Needed: a guard for the belt drives on both sides of a welding robot's wrist housing, one part for either side.

Origin: wrist axis on the housing's side face; x forward, z up, y outward, mm.
- M4 threads at x −336, −228 and −77, z ±41, and at x 43.5, z 0
- Pulleys: 32 diameter, up to y 7.5, at x 0 and at x −205.5 on one side, −277.5 on the other; the belt runs between them
- Screw heads round the wrist axis up to y 1.5: sixteen M3 on a 76 circle from 11.25° on one side, eight M3 on a 56 circle on the other
- The housing ends at x 49.5 in a half round, and is about 100 high
- Nothing beyond y 18: the wrist passes between clamps
- Spatter and knocks against fixtures
- 1,200 a year, two per robot

It has to be thin, take knocks, and fit both sides. Everything is symmetrical about z = 0, so turning the part over its long axis serves the other side. One pattern then makes all 1,200.

I sand cast a plain solid shape in A356, face down and without a core, and mill the inside. The cover is 10 high. The belt room is 8 deep, leaving 0.5 mm over the pulleys and a 2 mm wall, thinner than I would cast but easy to mill. It is 42 wide, so the pulleys have 5 mm at each side, and long enough for the farther motor pulley.

Round the wrist axis a recess of 64 diameter clears the inner ring of screw heads, and sixteen small pockets clear the outer ring.

The outer edges slope inward by 17 mm, so a clamp slides off. The screws sit 3 mm above the joint, in milled seats that run out through the edge and leave no thin lip. Cap heads, 4 high, would stand about 2 mm out of the slope at the nose and catch a clamp, so the screws must have button heads, 2.2 high.

The part in CadQuery (millimetres):

```python
"""Side cover, drawn on the housing's right side: the wrist axis is at x = 1050, the joint face at y = -57, and outward is -y."""

import math
import cadquery as cq

FOREARM = 1050
STOCK = 2.5  # left on cast faces that are machined
SIDE_Y = 57
RIM_Z, NOSE_X = 41, FOREARM + 43.5  # the nose screw's thread starts 4 mm below the housing's side face
SIDE_SCREWS = [(x, z) for x in (714, 822, 973) for z in (-RIM_Z, RIM_Z)] + [(NOSE_X, 0)]
WRIST_WIDTH, COVER_RIM_Y, SEAT_R, SEAT_RUN = 134, 60, 4.25, 14
SCREW_CLEARANCE = 4.5
HEAD_ROOM_R, HEAD_ROOM_DEPTH = 3.5, 2


def side_outline(y, inset):
    x0, z, r = 703 + inset, 49 - inset, 10
    k = math.sqrt(0.5)
    return (
        cq.Workplane("XZ", origin=(0, y, 0))
        .moveTo(x0, r - z)
        .threePointArc((x0 + r - r * k, r - z - r * k), (x0 + r, -z))
        .lineTo(FOREARM, -z)
        .threePointArc((FOREARM + z * k, -z * k), (FOREARM + z, 0))
        .threePointArc((FOREARM + z * k, z * k), (FOREARM, z))
        .lineTo(x0 + r, z)
        .threePointArc((x0 + r - r * k, z - r + r * k), (x0, z - r))
        .close()
        .val()
    )


def cast_side_cover():
    sections = ((-SIDE_Y + STOCK, 0), (-COVER_RIM_Y - 1, 0.4), (-WRIST_WIDTH / 2, 17))
    return cq.Workplane(obj=cq.Solid.makeLoft([side_outline(y, inset) for y, inset in sections], True))


casting = cast_side_cover()

joint_face = cq.Workplane("XZ", origin=(900, -SIDE_Y, 0)).rect(450, 144).extrude(-(STOCK + 1))

# over the outer ring of screw heads, as the next over the inner
head_room = (
    cq.Workplane("XZ")
    .polyline([
        (0, -1),
        (HEAD_ROOM_R, -1),
        (HEAD_ROOM_R, HEAD_ROOM_DEPTH),
        (0, HEAD_ROOM_DEPTH + HEAD_ROOM_R * math.tan(math.radians(31))),
    ])
    .close()
    .revolve(360, (0, 0), (0, 1))
    .val()
)
head_rooms = (
    cq.Workplane("XZ", origin=(FOREARM, -SIDE_Y, 0))
    .polarArray(38, 11.25, 360, 16)
    .eachpoint(lambda loc: head_room.moved(loc), True)
)
screw_room = cq.Workplane("XZ", origin=(FOREARM, -SIDE_Y, 0)).circle(32).extrude(2)

belt_x0, belt_x1 = 745, FOREARM + 21
belt_room = (
    cq.Workplane("XZ", origin=((belt_x0 + belt_x1) / 2, -SIDE_Y, 0))
    .rect(belt_x1 - belt_x0, 42)
    .extrude(8)
    .edges("|Y")
    .fillet(20)
)

# the screw seats run out through the rim
seat_length, seat_shift = SEAT_R + SEAT_RUN, (SEAT_RUN - SEAT_R) / 2
seat_depth = WRIST_WIDTH / 2 - COVER_RIM_Y
rim_seats = (
    cq.Workplane("XZ", origin=(0, -COVER_RIM_Y, 0))
    .pushPoints([(x, z + math.copysign(seat_shift, z)) for x, z in SIDE_SCREWS[:6]])
    .slot2D(seat_length, 2 * SEAT_R, 90)
    .extrude(seat_depth)
)
nose_seat = (
    cq.Workplane("XZ", origin=(NOSE_X + seat_shift, -COVER_RIM_Y, 0))
    .slot2D(seat_length, 2 * SEAT_R)
    .extrude(seat_depth)
)
screw_holes = (
    cq.Workplane("XZ", origin=(0, -SIDE_Y + 1, 0))
    .pushPoints(SIDE_SCREWS)
    .circle(SCREW_CLEARANCE / 2)
    .extrude(5)
)

result = (
    casting
    .cut(joint_face)
    .cut(head_rooms)
    .cut(screw_room)
    .cut(belt_room)
    .cut(rim_seats)
    .cut(nose_seat)
    .cut(screw_holes)
)
```
